- A million a year are needed of this closure, which seals a single-use centrifuge bottle and is turned by a gloved hand.
- It fits a blown neck; heights are in mm below the neck's flat rim:
  - neck 29 across; round thread 31 x 3, 1 deep, one start, right hand, two full turns from 3.5 to 9.5
  - bore 26.4 ±0.21, with a lead-in to 27.0 over the first 0.8
  - rim flat from 27 to 29 across
  - a 45 degree shoulder begins to spread from the neck at 12.3
- Tightened with up to 1.7 N m; must seal at 1.5 N m against 0.3 bar, upside down.
- Spun at 7,500 x g toward the bottle, so its own weight bears on the rim.
- -80 °C closed, 121 °C off the neck; ethanol, dilute bleach, sterilising radiation.
- No glue or metal may touch the sample.

A blown bore that varies by 0.42 mm is the main problem, so the cap seals twice. A thin plug ring carries an olive of 26.8 mm, squeezed 0.4 mm in the middle bore. A bead, 28 mm in diameter and 0.5 mm high, lands on the rim and stops the cap whatever the bore measures.

It is injection moulded in medical polypropylene; polyethylene comes too close to melting at 121 °C. The olive stands only 0.25 mm proud of its stem, so it slips from the core once the plug's inner core has drawn. Behind the thread the bore narrows to 29.4 mm, the crest size, so the threaded core can unscrew.

The skirt reaches 10.5 mm below the rim, past the thread and clear of the shoulder. Its mouth opens to 32 mm to pass over the thread. Outside, 82 ribs give grip, with 1 degree of draft. The top is 2 mm thick, and a dimple keeps the gate's pip below the top face.

The part in build123d (millimetres):

```python
"""Cap: the mouth is at z = 0 and the top at z = 13; with the cap closed, the neck's rim is at z = 10.5."""

import math
from build123d import *

BOTTLE_H = 137  # the rim above the bottle's tip, from which THREAD_TOP, THREAD_FOOT and CAP_Z are counted too
WALL = 1.3
NECK_D = 29
THREAD_D = 31
PITCH = 3
TURNS = 2
LAND_H = 3  # plain neck under the rim, round the plug's seat
FLANK = 0.5  # height of the thread's flank
CAP_D = 34.7
CAP_H = 13
CAP_R = 1.2  # top edge
CAP_TOP = 2  # also under dish and dimple; the skirt is as thick, but for the thread's groove
DRAFT = 1  # of the skirt
BAND_H = 1  # plain, under the ribs
RIBS, RIB_H = 82, 0.35
FLUTE_W, FLUTE_FLOOR = 1.05, 0.55  # between two ribs, at their crests and roots
DISH_D, DISH_DEPTH, DISH_EDGE = 22.5, 0.3, 1
DIMPLE_D, DIMPLE_DEPTH = 4, 0.5
GATE_D, GATE_H = 1, 0.2  # the pip that the gate leaves on the dimple's floor
MOUTH_D = 32  # passes over the neck's thread and centres the cap
CREST_D = 29.4  # the thread's crests and the plain bore behind them, so that the core unscrews; clears the neck
OVERRUN = 0.5  # past its two full turns the thread's groove runs on, so that the rim is the stop
RUN_OUT, RUN_OUT_R = 1, 1.4  # and then fades into that bore
ROOT_R = 0.3  # corners of the ceiling
PLUG_H, PLUG_WALL, PLUG_DRAFT = 4.5, 0.7, 1
OLIVE_AT, OLIVE_LAND, OLIVE_R = 3.3, 0.6, 1  # middle of its land under the ceiling, length of the land, blends
OLIVE_RISE, OLIVE_RAMP = 0.25, 1  # over the plug's stem, and the length of its back
LEAD_IN = 0.4  # taper of the plug's nose, a side
SQUEEZE = 0.4  # of the olive, on the diameter
BEAD_D, BEAD_H, BEAD_ROOT, BEAD_CREST = 28, 0.5, 0.7, 0.3
BORE_D = NECK_D - 2 * WALL
THREAD_TOP = BOTTLE_H - LAND_H - FLANK
THREAD_FOOT = THREAD_TOP - TURNS * PITCH
CEILING = CAP_H - CAP_TOP
CAP_Z = BOTTLE_H + BEAD_H - CEILING
CAP_THREAD_FOOT, CAP_THREAD_TOP = THREAD_FOOT - CAP_Z, THREAD_TOP - CAP_Z
DIMPLE_R = (DIMPLE_D**2 / 4 + DIMPLE_DEPTH**2) / (2 * DIMPLE_DEPTH)
DIMPLE_Z = CAP_H - DISH_DEPTH - DIMPLE_DEPTH
OLIVE_D = BORE_D + SQUEEZE
PLUG_BORE = OLIVE_D - 2 * (OLIVE_RISE + PLUG_WALL)  # at the nose


def tan(angle):
    return math.tan(math.radians(angle))


def at_level(sketch, level):
    """The corners of a section that lie at one height."""
    return sketch.vertices().filter_by_position(Axis.Y, level - 0.01, level + 0.01)


def top_hollow(drop):
    """Half the section of dish and dimple in the top face (drop 0), or of their bulge under the ceiling (drop CAP_TOP)."""
    face = CAP_H - drop
    with BuildSketch() as section:
        with Locations((0, face)):
            Trapezoid(DISH_D, DISH_DEPTH, math.degrees(math.atan2(DISH_DEPTH, DISH_EDGE)), rotation=180, align=(Align.CENTER, Align.MIN))
        with Locations((0, DIMPLE_Z + DIMPLE_R)):
            Circle(DIMPLE_R + drop)
        Rectangle(CAP_D, face, align=Align.MIN, mode=Mode.INTERSECT)
    return section.sketch


def cap_room():
    """The room under the cap, round the plug: the shape that the mould's cores give."""
    olive, stem, nose = OLIVE_D / 2, OLIVE_D / 2 - OLIVE_RISE, CEILING - PLUG_H
    upper, lower = CEILING - OLIVE_AT + OLIVE_LAND / 2, CEILING - OLIVE_AT - OLIVE_LAND / 2
    fading, faded = CAP_THREAD_TOP + OVERRUN, CAP_THREAD_TOP + OVERRUN + RUN_OUT
    with BuildPart() as room:
        with BuildSketch(Plane.XZ) as section:
            Polygon((0, 0), (MOUTH_D / 2, 0), (THREAD_D / 2, CAP_THREAD_FOOT), (THREAD_D / 2, fading),
                    (CREST_D / 2, faded), (CREST_D / 2, CEILING), (0, CEILING), align=None)
            fillet(at_level(section, fading) + at_level(section, faded), RUN_OUT_R)
            # Plug ring: stem, olive and tapered nose
            Polygon((stem, CEILING), (PLUG_BORE / 2 - PLUG_H * tan(PLUG_DRAFT), CEILING), (PLUG_BORE / 2, nose), (olive - LEAD_IN, nose),
                    (olive, lower), (olive, upper), (stem, upper + OLIVE_RAMP), align=None, mode=Mode.SUBTRACT)
            fillet(at_level(section, CEILING).sort_by(Axis.X)[1:], ROOT_R)
            fillet([at_level(section, level).sort_by(Axis.X)[0] for level in (lower, upper, upper + OLIVE_RAMP)], OLIVE_R)
            # Rim bead
            with Locations((BEAD_D / 2, CEILING)):
                Trapezoid(BEAD_ROOT, BEAD_H, math.degrees(math.atan2(2 * BEAD_H, BEAD_ROOT - BEAD_CREST)), rotation=180,
                          align=(Align.CENTER, Align.MIN), mode=Mode.SUBTRACT)
            add(top_hollow(CAP_TOP), mode=Mode.SUBTRACT)
        revolve()
    return room.part


def cap_outside():
    """The solid shape that the mould's cavity gives."""
    r = CAP_D / 2
    with BuildPart() as flute:
        with BuildSketch(Plane.XY.offset(BAND_H)):
            with Locations((r - BAND_H * tan(DRAFT), 0)):
                Polygon((-RIB_H, -FLUTE_FLOOR / 2), (0, -FLUTE_W / 2), (RIB_H, 0),
                        (0, FLUTE_W / 2), (-RIB_H, FLUTE_FLOOR / 2), align=None)
        extrude(amount=CAP_H, dir=(-tan(DRAFT), 0, 1))
    with BuildPart() as outside:
        with BuildSketch(Plane.XZ) as section:
            Polygon((0, 0), (r, 0), (r - CAP_H * tan(DRAFT), CAP_H), (0, CAP_H), align=None)
            fillet(at_level(section, CAP_H).sort_by(Axis.X)[-1], CAP_R)
            add(top_hollow(0), mode=Mode.SUBTRACT)
            # Gate pip
            Rectangle(GATE_D / 2, DIMPLE_Z + GATE_H, align=Align.MIN)
        revolve()
        with PolarLocations(0, RIBS):
            add(flute.part, mode=Mode.SUBTRACT)
    return outside.part


with BuildPart() as cap:
    add(cap_outside())
    add(cap_room(), mode=Mode.SUBTRACT)

result = cap.part
```
